- Closes the wiring well under a worktop sandwich toaster, keeps the wound cord in place and forms the rear feet.
- Datum: the table under the toaster's middle, y rearward.
- Well: 90 x 50 outside, centred at y 90, its end 4 mm above the table. Screw posts at (±35, 77) end 6 above it.
- A three-pole terminal block at (−10, 86) hangs on pegs, underside 8 above the table, and must not drop off.
- The cord, 6.5 across and 0.85 m long, leaves through a grommet in a 10 mm notch at x 22 in the well's rear wall. The notch is open below; the cord's axis is 14 up.
- Rear pads, 12 across and 2 thick, at (±52, 136).
- Load: 85 N on the two pads, from the toaster's weight and a hand on the open plate.
- Some spilt fat or water may reach the well.
- 100,000 a year.

One flange does all three jobs. It is 124 x 93 x 3 mm and passes the well by 17 mm at the sides, so two widths of cord lie above it. At the rear it reaches 31 mm past the well to carry the pads.

The pads stand 21 mm behind the well's wall. With 85 N on them the flange sees 85 x 21 / (124 x 3² / 6) = 10 MPa, little for PBT-GF30. The V0 grade is needed because the part encloses mains terminals.

It is injection moulded, and everything on it follows one pull:
- a tongue, 9.6 wide, closes the notch under the grommet;
- a rib ends 0.1 mm below the terminal block and keeps it on its pegs;
- bosses meet the screw posts;
- a 6 mm slot in the rear edge grips the 6.5 mm cord's last turn;
- a second slot drains the well.

The part in FreeCAD (millimetres):

```python
"""Cord store. The well's cover: a flange that keeps the wound cord on, and carries the rear pads.

It is drawn as fitted, but z = 0 lies 56 mm (HEIGHT) above the table.
"""

from math import radians, tan
import FreeCAD as App
import Part
from FreeCAD import Vector

HEIGHT = 56
SCREW_CLEAR = 3.4
WALL = 2.2
DRAFT = 1
RIB_DRAFT = 0.6
PAD_D = 12
PAD_H = 2
SOLE = -HEIGHT + PAD_H / 2
VENT_W = 2.5
DRAIN_L = 12
SEAT_D = 6.6
WELL_L = 50
WELL_Y = 90
WELL_WALL = 2
WELL_ROOF = -34
STORE_W, STORE_FRONT, STORE_REAR, STORE_R, STORE_T, STORE_SEAT = 124, 53, 146, 12, 3, 2.6
STORE_TOP, STORE_BOSS = SOLE + STORE_T, SOLE + STORE_T + 2
STORE_SCREWS, REAR_PADS = [(s * 35, 77) for s in (-1, 1)], [(s * 52, 136) for s in (-1, 1)]  # the pads stand behind the hinge
CORD_D, CORD_X, CORD_Z, CORD_HOLE = 6.5, 22, -42, 10
BLOCK_X = -10
BLOCK_Y = 86
BLOCK_H = 14
POLE_PITCH = 10
WELL_REAR = WELL_Y + WELL_L / 2 + (CORD_Z - STORE_TOP) * tan(radians(RIB_DRAFT))


def outline(w, l, z, r=0):
    """A rectangle w x l at height z, centred on the z axis, with corners of radius r."""
    x, y = w / 2 - r, l / 2 - r
    corners = [Vector(x, y, z), Vector(-x, y, z), Vector(-x, -y, z), Vector(x, -y, z)]
    if not r:
        return Part.makePolygon(corners + corners[:1])
    arcs = [Part.makeCircle(r, c, Vector(0, 0, 1), 90 * i, 90 * (i + 1)) for i, c in enumerate(corners)]
    edges = []
    for i, arc in enumerate(arcs):
        edges += [Part.makeLine(arcs[i - 1].lastVertex().Point, arc.firstVertex().Point), arc]
    return Part.Wire(edges)


def block(x, y, w, l, z0, z1, draft=DRAFT, r=0):
    """A block w x l at z0 that narrows toward z1 by its draft, or widens if that is negative."""
    grow = -abs(z1 - z0) * tan(radians(draft))
    ends = [outline(w, l, z0, r), outline(w + 2 * grow, l + 2 * grow, z1, r + grow if r else 0)]
    return Part.makeLoft(ends, True, True).translated(Vector(x, y, 0))


def cones(spots, d, z0, z1, draft=DRAFT):
    """Round bosses or core pins, d across at z0, that widen toward z1."""
    r1 = d / 2 + abs(z1 - z0) * tan(radians(draft))
    return [Part.makeCone(d / 2, r1, abs(z1 - z0), Vector(x, y, z0), Vector(0, 0, z1 - z0)) for x, y in spots]


plate = block(0, (STORE_FRONT + STORE_REAR) / 2, STORE_W, STORE_REAR - STORE_FRONT, STORE_TOP, SOLE, DRAFT, STORE_R)
bottom = min(plate.Faces, key=lambda f: f.CenterOfMass.z)
plate = plate.makeFillet(0.8, bottom.Edges)

# a tongue closes the grommet's notch, and a rib keeps the terminal block on its pegs
tongue = block(CORD_X, WELL_REAR - WALL / 2, CORD_HOLE - 0.4, WELL_WALL, STORE_TOP, CORD_Z - CORD_HOLE / 2)
rib = block(BLOCK_X, BLOCK_Y, 1.8, 2 * POLE_PITCH, STORE_TOP, WELL_ROOF - BLOCK_H - 0.1)
result = plate.fuse([tongue, rib] + cones(STORE_SCREWS, SEAT_D + 3, STORE_BOSS, STORE_TOP, 10))

result = result.cut(cones(STORE_SCREWS, SEAT_D, SOLE + STORE_SEAT, SOLE, 3))
result = result.cut([Part.makeCylinder(SCREW_CLEAR / 2, STORE_BOSS - SOLE, Vector(x, y, SOLE)) for x, y in STORE_SCREWS])
result = result.cut(cones(REAR_PADS, PAD_D + 0.4, SOLE + PAD_H / 2, SOLE, 5))

# a slot in the rear edge grips the cord's last turn, and another drains the well
result = result.cut(block(0, STORE_REAR, CORD_D - 0.5, 4 * CORD_D, STORE_TOP, SOLE, -DRAFT, 2.5))
result = result.cut(block(CORD_X / 2, STORE_SCREWS[0][1] - 5, DRAIN_L, VENT_W, STORE_TOP, SOLE, -DRAFT, 1))

Part.show(result)
```
